Background: a toy robot's legs swing in opposition, linked by a rocker in the pelvis. The part is the half of the right thigh that faces the pelvis.

Origin: on the hip axis, in the joint with the outer half; x forward, y inward, z up.
- Hip pin of 5 mm along y. The hip frame's tube round it ends at y = 10.2.
- Rocker: a 5 mm ball at x = 7.5, y = 7, z = 0. It pushes up or down with 77 N, and slides fore and aft and a little along y as the thigh turns.
- A second tube of the frame, 7 mm thick, reaches in to y = 4.2 at x = -10.5, z = -4. The thigh turns 15 degrees each way about the hip pin, must clear this tube as it does so, and must stop against it at one end.
- A bar 8 mm wide runs down from that tube, centred on y = 0.
- Knee pin of 3 mm at z = -29; the shin's face there is at y = 7.7.
- The outer half's screw boss stands at (10, -15.5); the screw, 2.3 x 8, enters from this side.
- An E-clip on the hip pin, 9 mm across and 0.7 mm thick, lies at y = 0. It is pushed on from above, once the closed thigh is on the pin.
- Two motor leads, each 0.9 mm thick, come in through the top at about x = 3.8, y = 1.7, pass in front of the hip pin and leave at the bottom at x = 9, y = 0.

What sets this half apart is the rocker. Its ball runs in a pocket about 5.2 mm high, which leaves only 0.2 mm of play, and 5.9 mm long, which gives it room to slide. The pocket reaches to 3.9 mm from the joint, clear of the ball's end, and has its own walls inside the shell to carry the 77 N.

The pin's bore is tightest, 5.09 mm, at the face toward the pelvis, so the thigh bears as far inward as it can. A countersink there guides the thigh onto the pin.

A curved notch clears the frame's second tube. Its lower end meets the tube at 15 degrees and ends the swing. One stop is enough on each leg, as the rocker ties the other leg to it.

The shell is 1.6 mm ABS, injection moulded and drawn along y. A well sinks the screw's head, and a shallow socket in its floor takes the tip of the outer half's boss.

The model, in build123d:

```python
"""Thigh inner right."""

from bisect import bisect
from functools import cache
from itertools import accumulate
from math import acos, atan2, copysign, cos, hypot, pi, radians, sin, tan
from build123d import *

WALL = 1.6
DRAFT = 0.6  # bosses, ribs and bores
SKIN_DRAFT = 2  # shells, at the parting line
PLAY = 0.2
SEAM = 0.05  # each half stands this far off its parting plane
FAR = 60  # a length that passes through any piece
FOOT_PLAN = (3, 2.6, 3, 2.6)
SOLE = ("ZXY", FOOT_PLAN, ((1.5, -38.7, 54.2, 25.9, 25.9), (2.6, -39.7, 55.2, 26.9, 26.9), (4.2, -40, 55.5, 27.2, 27.2)))
SOLE_DISH = ("ZXY", FOOT_PLAN, ((2.8, -37.9, 53.4, 25.1, 25.1), (6, -38.2, 53.7, 25.4, 25.4)))
THIGH = ("ZXY", (3, 3, 3.6, 3.6), (  # about the hip axis
    (-27, -15.3, 20, 12.3, 9.7), (-19, -16, 19.5, 13, 10), (-12, -17, 17, 13, 10), (-4, -16.8, 13.5, 12.7, 10), (3, -12.5, 10.5, 11.7, 9.7),
    (7, -8, 7.5, 9.5, 8.5), (9, -4, 4, 5.5, 5.5)))
THIGH_Y = 28.5  # parting of the thigh, and middle of the bar
THIGH_L = 29
HIP_RANGE = 15
PILOT, CLEAR_D, BOSS_D, WELL_D, WELL_OUT, WELL_FLOOR = 1.8, 2.6, 5, 5.2, 7.6, 1.5
SPIGOT_D, SPIGOT_L = 4.2, 1
RIB = 1.2
BAR_AT = (-10.5, -4)
BAR_W = 8
BAR_EYE = 7.2
HIP_D, HIP_PIN_L = 5, 77  # one hardened pin carries both thighs, each on two bearings 19 apart
CLIP_D = 9
CLIP_T = 0.7
PIN_D = 3
PIVOT_PLAY = 0.1
HIP_BOSS = 8.4
HIP_TUBE = 7
THIGH_IN, THIGH_END, THIGH_CHAMFER = 10, -22.5, 15.5
THIGH_SCREW = (10, -15.5)
KNEE_TONGUE = ((-5.5, -18), (14.5, -18), (14.5, -33, 3), (-5.5, -35, 5))
TONGUE_Y = {1: 10.5, -1: 7.5}
ROCKER_X = 7.5
ROCKER_ARM = 21.5
ROCKER_BALL = 5
WIRE_X = 9  # where the motor leads leave the thigh
X, Y, Z = Vector(1, 0, 0), Vector(0, 1, 0), Vector(0, 0, 1)
AXES = {"X": X, "Y": Y, "Z": Z}


def evened(rows, count):
    """Rows at even steps, on curves that pass through the given ones and never overshoot them."""
    steps = [hypot(b[0] - a[0], max(abs(v - u) for u, v in zip(a[1:], b[1:]))) for a, b in zip(rows, rows[1:])]
    rates = [[(v - u) / h for u, v in zip(a, b)] for a, b, h in zip(rows, rows[1:], steps)]
    slopes = [rates[0], *([2 * p * q / (p + q) if p * q > 0 else 0 for p, q in zip(a, b)] for a, b in zip(rates, rates[1:])), rates[-1]]
    starts, out = [0, *accumulate(steps)], []
    for i in range(count):
        s = i * starts[-1] / (count - 1)
        k = min(bisect(starts, s) - 1, len(steps) - 1)
        t, h = (s - starts[k]) / steps[k], steps[k]
        out.append([(1 + 2 * t) * (1 - t) ** 2 * a + t * (1 - t) ** 2 * h * p + t * t * (3 - 2 * t) * b + t * t * (t - 1) * h * q
                    for a, b, p, q in zip(rows[k], rows[k + 1], slopes[k], slopes[k + 1])])
    return out


def arch(axes, along, start, end, height, fullness, lean, tip):
    """Half a section: a superellipse over the parting plane. Its flanks lean in, and its plane tips, for draft."""
    t, u, v = (AXES[a] for a in axes)
    v = v + t * tip * copysign(1, height)
    middle, half, fine = (start + end) / 2, (end - start) / 2, []
    for k in range(201):
        turn = pi * (1 - cos(pi * k / 200)) / 2
        power = 2 / fullness[turn > pi / 2]
        rise = sin(turn) ** power if 0 < k < 200 else 0
        fine.append((middle + (half - lean * abs(height) * rise) * copysign(abs(cos(turn)) ** power, cos(turn)), height * rise))
    run = [0, *accumulate(hypot(b[0] - a[0], b[1] - a[1]) for a, b in zip(fine, fine[1:]))]
    points = []
    for k in range(11):
        i = min(bisect(run, run[-1] * k / 10) - 1, 199)
        share = (run[-1] * k / 10 - run[i]) / (run[i + 1] - run[i])
        across, high = (a + (b - a) * share for a, b in zip(fine[i], fine[i + 1]))
        points.append(t * along + u * across + v * high)
    ways = [(v * copysign(1, height) * way - u * lean).normalized() * run[-1] / 10 for way in (1, -1)]
    return Edge.make_spline(points, ways, parameters=list(range(11)), scale=False)


@cache
def skin(form, inset=0.0):
    """The solid inside a skin, set in by inset (out, if negative)."""
    axes, fullness, rows = form
    rows, sections = evened(rows, min(2 * len(rows), 23)), []
    for k, row in enumerate(rows):
        before, after = rows[max(k - 1, 0)], rows[min(k + 1, len(rows) - 1)]
        growth = [way * (after[i] - before[i]) / (after[0] - before[0]) for i, way in ((1, -1), (2, 1), (3, 1), (4, 1))]
        shift = inset * sin(atan2(sum(growth), 4))
        less = [inset * hypot(1, g) - g * shift for g in growth]
        along, start, end = row[0] + shift, row[1] + less[0], row[2] - less[1]
        lean = tan(radians(SKIN_DRAFT)) * min(hypot(1, growth[0]), 2)
        tip = tan(radians(DRAFT)) * (1 - 2 * k / (len(rows) - 1)) * (form not in (SOLE, SOLE_DISH))
        sections.append([arch(axes, along, start, end, row[3] - less[2], fullness[:2], lean, tip), arch(axes, along, start, end, less[3] - row[4], fullness[2:], lean, tip)])
    ends = [Face(Wire([half, Edge.make_line(half @ 1, half @ 0)])) for half in (*sections[0], *sections[-1])]
    return Solid(Shell([*Shell.make_loft([Wire(section) for section in sections]).faces(), *ends])).fix()


def face_of(corners):
    """A flat face through corners (u, v) or (u, v, radius)."""
    points, edges, ends = [Vector(*c[:2]) for c in corners], [], []
    for k, corner in enumerate(corners):
        here, radius = points[k], corner[2] if len(corner) > 2 else 0
        back, on = (points[k - 1] - here).normalized(), (points[(k + 1) % len(points)] - here).normalized()
        half = acos(max(-1, min(1, back.dot(on)))) / 2
        ends.append((here + back * radius / tan(half), here + on * radius / tan(half)))
        if radius:
            edges.append(Edge.make_three_point_arc(ends[-1][0], here + (back + on).normalized() * (radius / sin(half) - radius), ends[-1][1]))
    edges += [Edge.make_line(a[1], b[0]) for a, b in zip(ends, ends[1:] + ends[:1]) if (a[1] - b[0]).length > 1e-6]
    return Face(Wire(edges))


def grown(corners, by):
    """The same outline, moved out all round (in, if negative)."""
    points = [Vector(*c[:2]) for c in corners]
    hand, out = copysign(1, sum(a.cross(b).Z for a, b in zip(points, points[1:] + points[:1]))), []
    for k, corner in enumerate(corners):
        a, b = (points[k] - points[k - 1]).normalized(), (points[(k + 1) % len(points)] - points[k]).normalized()
        moved = points[k] + (a + b).cross(Z) * hand * by / (1 + a.dot(b))
        radius = max(corner[2] + by * copysign(1, a.cross(b).Z * hand), 0.2) if len(corner) > 2 and corner[2] else 0
        out.append((moved.X, moved.Y, radius))
    return out


def plane_at(axis, level):
    """Sketches square to X have (y, z) as their coordinates, to Y (x, z), and to Z (x, y)."""
    return {"X": Plane.YZ.offset(level), "Y": Plane.XZ.offset(-level), "Z": Plane.XY.offset(level)}[axis]


def prism(axis, corners, start, end, draft=0.0):
    """An outline drawn out along an axis from start to end; with draft it narrows toward the end."""
    if not draft:
        return Solid.extrude(plane_at(axis, start) * face_of(corners), AXES[axis] * (end - start))
    top = grown(corners, -abs(end - start) * tan(radians(draft)))
    return Solid.make_loft([plane_at(axis, level) * face_of(c).outer_wire() for level, c in ((start, corners), (end, top))], ruled=True)


def oblong(u0, u1, v0, v1, radius=0.0):
    return [(u0, v0, radius), (u1, v0, radius), (u1, v1, radius), (u0, v1, radius)]


def stroke(a, b, width):
    """The outline of a slot with round ends about a and b."""
    a, b = Vector(*a), Vector(*b)
    on = (b - a).normalized() * width / 2
    side = on.cross(Z)
    return [(p.X, p.Y, width / 2) for p in (a - on - side, a - on + side, b + on + side, b + on - side)]


def rod(axis, at, d, start, end, draft=0.0):
    """A round pin along an axis, d across at its start; with draft it narrows toward its end."""
    base = Plane(plane_at(axis, start).from_local_coords((*at, 0)), z_dir=AXES[axis] * copysign(1, end - start))
    if not draft:
        return Solid.make_cylinder(d / 2, abs(end - start), base)
    return Solid.make_cone(d / 2, d / 2 - abs(end - start) * tan(radians(draft)), abs(end - start), base)


def beyond(axis, side, level=SEAM):
    """All that lies on the other side of a parting plane than the piece."""
    return prism(axis, oblong(-300, 300, -300, 300), side * level, -side * 100)


def shaped(first, plus=(), less=(), inside=None):
    """One tool body out of several: the first with others added, others taken away, and clipped."""
    with BuildPart() as tool:
        add(first)
        for shapes, mode in ((plus, Mode.ADD), (less, Mode.SUBTRACT), (inside, Mode.INTERSECT)):
            if shapes:
                add(shapes, mode=mode)
    return tool.part


def post(axis, at, top, side, length=40, cored=40):
    """A screw boss that stands from a wall on that side; unless it is long, it is cored down to that wall."""
    return rod(axis, at, BOSS_D, top, top + side * length, -DRAFT).cut(rod(axis, at, PILOT, top, top + side * min(length, cored), 0.5))


def spigot(axis, at, side):
    """The tip of a boss, which enters the well of the other half."""
    return rod(axis, at, SPIGOT_D, side * SEAM, -side * (SEAM + SPIGOT_L), 2).cut(rod(axis, at, PILOT, side * SEAM, -side * 2, -1))


def well(axis, at, side, end=SEAM):
    """The outside of a screw well."""
    return rod(axis, at, WELL_OUT, side * end, side * FAR, -DRAFT)


def well_bores(axis, at, side, end=SEAM):
    floor = end + SPIGOT_L + WELL_FLOOR
    return [rod(axis, at, WELL_D, side * floor, side * FAR, -DRAFT), rod(axis, at, CLEAR_D, side * (end - 1), side * (floor + 1)),
            rod(axis, at, SPIGOT_D + PLAY, side * (end - 1), side * (end + SPIGOT_L))]


def lead_in(axis, at, d, face, into, size=0.4):
    """The countersink at the mouth of a bore, which runs from that face in the direction of into."""
    return rod(axis, at, d + 2 * size + 0.4, face - into * 0.2, face + into * (size + 0.1), 45)


BAR_SWEEP = [(BAR_AT[0] * cos(a) - BAR_AT[1] * sin(a), BAR_AT[0] * sin(a) + BAR_AT[1] * cos(a)) for a in (radians(-HIP_RANGE), radians(HIP_RANGE))]
ROCKER_SLOT = oblong(ROCKER_X - ROCKER_BALL / 2 - 0.3, ROCKER_X + ROCKER_BALL / 2 + 0.5, -ROCKER_BALL / 2 - 0.05, ROCKER_BALL / 2 + 0.05, 0.5)
SLOT_FLOOR = ROCKER_ARM + ROCKER_BALL / 2 + 0.6 - THIGH_Y
WIRE_WAY, PIVOT_BORE, HIP_BORE = 3.6, PIN_D + PIVOT_PLAY, HIP_D + PIVOT_PLAY
CLIP_ROOM = CLIP_T / 2 + 0.1


def rocker_pocket(more=0.0):
    return prism("Y", grown(ROCKER_SLOT, more), SLOT_FLOOR + more, -THIGH_IN - 2, -DRAFT)


def thigh_openings(more=0.0):
    """Where the bar, the wires and the hip pin's clip pass; and the notch whose lower end stops the hip on the frame's tube."""
    def sweep(d, start, end):
        x, z = BAR_SWEEP[0]
        mouth = oblong(-25, x + 0.5, BAR_SWEEP[1][1] + 0.6 - more, z + d / 2 + 0.1 + more)
        path = [(*at, 0.01) for at in (BAR_SWEEP[0], (BAR_AT[0] - 0.6, BAR_AT[1] - 0.2), BAR_SWEEP[1])]
        return shaped(prism("Y", grown(path, d / 2 + more), start, end), plus=prism("Y", mouth, start, end))
    half = BAR_W / 2 + PLAY + more
    return [sweep(BAR_EYE + 1, -half, half), sweep(HIP_TUBE + 0.14, 0, -20),
            prism("Y", oblong(-14.2 - more, KNEE_TONGUE[0][0] - 0.3 + more, -30, THIGH_END + 3), -half, half),
            rod("Z", (WIRE_X, 0), WIRE_WAY + 2 * more, -30, -40), prism("Z", oblong(1.5 - more, 6 + more, -3.5 - more, 1 + more, 1), HIP_BOSS / 2 + 0.4, 14),
            prism("Z", grown(oblong(-CLIP_D / 2, CLIP_D / 2, -CLIP_ROOM, CLIP_ROOM), PLAY + more), HIP_BOSS / 2 + 0.6, 14)]


def thigh_body(side, inset=0.0):
    start = -side * (1 + inset)
    tongue = prism("Y", grown(KNEE_TONGUE, -inset), start, side * (TONGUE_Y[side] - inset), 1)
    upper = prism("Y", grown([(-30, THIGH_END), (THIGH_CHAMFER, THIGH_END), (30, THIGH_END + 30 - THIGH_CHAMFER), (30, 20), (-30, 20)], -inset), start, side * 20, 1)
    return shaped(shaped(skin(THIGH, inset), inside=upper), plus=[tongue, prism("Y", oblong(-3.5, 12.5, -24, -15), start, side * 5, 1)] if inset else tongue)


def thigh_half(side):
    features = [prism("Y", oblong(-7, HIP_TUBE / 2, -THIGH_L - 7, HIP_TUBE / 2 - THIGH_L, 3.4), 0, side * 20, -DRAFT), post("Y", THIGH_SCREW, 0, 1) if side > 0 else well("Y", THIGH_SCREW, -1, 0)]
    features.append(rod("Y", (0, 0), HIP_BOSS, side * CLIP_ROOM, side * 20, -DRAFT))
    if side > 0:  # a rib keeps the bar on its pin
        features.append(prism("Y", stroke(*BAR_SWEEP, RIB), BAR_W / 2, 20, -0.5))
    else:
        features.append(prism("Y", oblong(2, ROCKER_X + 7, -ROCKER_BALL / 2 - WALL, ROCKER_BALL / 2 + WALL), SLOT_FLOOR + RIB, -20, -DRAFT))
    with BuildPart() as half:
        add(thigh_body(side))
        if side > 0:
            add(rod("Y", (0, 0), 10.3, 9.8, 13.3, 6))
            add(rod("Y", (0, 0), 7, 13, 14).cut(rod("Y", (0, 0), 5.6, 13, 14)), mode=Mode.SUBTRACT)
        add(beyond("Y", side), mode=Mode.SUBTRACT)
        add(shaped(thigh_body(side, WALL), less=features), mode=Mode.SUBTRACT)
        add([*thigh_openings(), rod("Y", (0, -THIGH_L), PIVOT_BORE, side * (TONGUE_Y[side] + 0.5), -side, -DRAFT)], mode=Mode.SUBTRACT)
        if side > 0:
            add(spigot("Y", THIGH_SCREW, 1))
            add(rod("Y", (0, 0), HIP_BORE - 0.03, HIP_PIN_L / 2 - THIGH_Y + 1, 0, -0.5), mode=Mode.SUBTRACT)
        else:
            add([*well_bores("Y", THIGH_SCREW, -1), rod("Y", (0, 0), HIP_BORE - 0.01, -THIGH_IN - 0.5, 0, -0.5), lead_in("Y", (0, 0), HIP_BORE, -THIGH_IN, 1, 0.5), rocker_pocket()], mode=Mode.SUBTRACT)
    return half.part


@cache
def make_thigh_inner_left():
    return thigh_half(-1)


part = make_thigh_inner_left()

with BuildPart() as twin:
    add(part)
    mirror(about=Plane.XZ, mode=Mode.REPLACE)

result = twin.part
```
